A drum clamp's two arms slide sideways in this beam, each on a T-headed bar. 300 a year; the frame is 990 mm wide; mass matters.

Datum: middle of the back face; x down, y along, z forward.

- Lined T-heads, 60.7 × 28.7 mm over the liners, centred at x = ±41, z = 34.5; their webs are 13 mm thick.
- Each bar brings up to 7.1 kN·m, with 390 mm engaged.
- Arm blocks pass at z = 88.
- Liner plugs, M16 × 2, in the slot floors at y = ±365.
- Back plates: M16 screws at x = 0, y = ±250, ±300, ±465; 10 mm dowels at y = ±410.
- Upper side, M8: valve at y = ±31, z = 31.5; guards at y = ±95, ±119, z = 10 and y = ±216, ±240, z = 59. Nameplate rivets, 3 mm, at y = 291, 369, z = 60.
- Back, M8: x = 41, y = ±98.

Two deep undercut slots along 990 mm would be slow to mill, and in steel the beam would weigh about 61 kg. An extrusion in 6061-T6 gives the slots directly, and the finished beam weighs 21 kg.

The section is 168 × 78 mm, which leaves 10 mm under the passing arm blocks. Each chamber is 61 × 29 mm, 0.15 mm clear of the liners all round. Extruded slots of this size vary by half a millimetre or more each way, and a small one would not take its liners. The drawing must therefore make 61 × 29 mm the least size, with the whole tolerance above it. The neck widens from 23 to 27 mm.

A bar's 7.1 kN·m over 390 mm becomes about 27 kN at each end. At its peak that is some 140 N/mm on each lip, and the 29 mm thick lips see about 12 MPa. The 12.5 mm side walls, which the lips bend, govern: 140 N/mm acting 19 mm from a wall's middle gives about 101 MPa, and the pull adds 11. Those 112 MPa are just under half of the alloy's 240 MPa yield strength. The floor is 20 mm thick, to hold the plugs' threads.

The M16 screws pass through the 21 mm land between the chambers, leaving 2 mm beside each 17 mm hole. Counterbores 22 mm deep sink their heads and stop 7 mm above the chambers. The valve's threads run through the 12.5 mm side wall into the slot.

The part in CadQuery (millimetres):

```python
"""Upper beam."""

from math import radians, tan
import cadquery as cq

frame_w = 990
hook_t = 36
back_t = 22
beam_z = hook_t + back_t
beam_w = 168
beam_h = 78
beam_r = 2
slot_pitch = 82
chamber_w, chamber_h, chamber_floor, chamber_r = 61, 29, 20, 3
neck_w, mouth_w = 23, 27
beam_screw_y = (465, 300, 250)
beam_hole_d = 17
beam_cbore_d = 33
beam_cbore_depth = 22
dowel_y = 410
dowel_d = 10
dowel_hole_depth = 15
side_thread_d, side_core_d, side_thread_depth, side_hole_depth = 8, 6.8, 17, 21
jig_point = 118
plug_y = 365
plug_d = 16
lead_in = 1
shield_screw_y = 98
shield_screw_l = 12
shield_hole_depth = 15
valve_z = 28
check_z = 46
relief_z = 77
middle_z = (check_z + relief_z) / 2
valve_screw_y = 31
hoop_bolt_y = 228
hoop_bolt_z = 117
guard_y = 107
guard_bolt_z = 68
guard_bolt_pitch = 24
plate_y = 330
rivet_pitch, rivet_z, rivet_d, rivet_l = 78, 118, 3, 6
SIDES = (-1, 1)
hoop_bolts = [(s * hoop_bolt_y + k * guard_bolt_pitch / 2, hoop_bolt_z) for s in SIDES for k in SIDES]
guard_bolts = [(s * guard_y + k * guard_bolt_pitch / 2, guard_bolt_z) for s in SIDES for k in SIDES]
valve_screws = [(s * valve_screw_y, valve_z + middle_z) for s in SIDES]
rivets = [(plate_y + s * rivet_pitch / 2, rivet_z) for s in SIDES]


def drilled(places, d, depth, point=140):
    """The room that a drill leaves at each of the places, from their plane downward."""
    tip = d / 2 / tan(radians(point / 2))
    room = (
        cq.Workplane("XZ")
        .polyline([(0, 0), (d / 2, 0), (d / 2, -depth), (0, -depth - tip)])
        .close()
        .revolve(360, (0, 0, 0), (0, 1, 0))
        .val()
    )
    return places.eachpoint(lambda loc: room.moved(loc), True)


def beam_profile():
    """The beam's full length with its two slots."""
    roof = chamber_floor + chamber_h
    chamber = (
        cq.Workplane("XY", origin=(0, 0, chamber_floor))
        .box(chamber_w, frame_w, chamber_h, centered=(True, True, False))
        .edges("|Y")
        .fillet(chamber_r)
    )
    neck = (
        cq.Workplane("XZ")
        .polyline([(-neck_w / 2, roof), (neck_w / 2, roof), (mouth_w / 2, beam_h), (-mouth_w / 2, beam_h)])
        .close()
        .extrude(frame_w / 2, both=True)
    )
    slot = chamber.union(neck)
    body = (
        cq.Workplane("XY")
        .box(beam_w, frame_w, beam_h, centered=(True, True, False))
        .edges("|Y")
        .fillet(beam_r)
    )
    for s in SIDES:
        body = body.cut(slot.translate((s * slot_pitch / 2, 0, 0)))

    def is_lip(edge):
        c = edge.Center()
        return c.z > roof - 0.1 and abs(abs(c.x) - slot_pitch / 2) < mouth_w / 2 + 0.1

    return body.edges("|Y").filter(is_lip).fillet(lead_in)


def beam_bottom(holes):
    return cq.Workplane("YX").pushPoints([(y, x) for x, y in holes])


def beam_side(holes):
    return cq.Workplane("ZY", origin=(-beam_w / 2, 0, -beam_z)).pushPoints([(z, y) for y, z in holes])


def make_lower_beam():
    plugs = (
        cq.Workplane("XY")
        .rarray(slot_pitch, 2 * plug_y, 2, 2)
        .circle(plug_d / 2)
        .extrude(chamber_floor)
    )
    dowels = beam_bottom([(0, s * dowel_y) for s in SIDES])
    return (
        beam_profile()
        .faces(">Z")
        .workplane(origin=(0, 0, 0))
        .pushPoints([(0, s * y) for s in SIDES for y in beam_screw_y])
        .cboreHole(beam_hole_d, beam_cbore_d, beam_cbore_depth)
        .cut(plugs)
        .cut(drilled(dowels, dowel_d, dowel_hole_depth, jig_point))
    )


side_holes = hoop_bolts + guard_bolts + valve_screws
shield_holes = [(slot_pitch / 2, s * shield_screw_y) for s in SIDES]

plain = make_lower_beam()
beam = (
    plain
    .cut(beam_side(side_holes).circle(side_thread_d / 2).extrude(-side_thread_depth))
    .cut(drilled(beam_side(side_holes), side_core_d, side_hole_depth, jig_point))
    .cut(beam_bottom(shield_holes).circle(side_thread_d / 2).extrude(-shield_screw_l))
    .cut(drilled(beam_bottom(shield_holes), side_core_d, shield_hole_depth, jig_point))
    .cut(drilled(beam_side(rivets), rivet_d, rivet_l + 1, jig_point))
)

result = beam
```
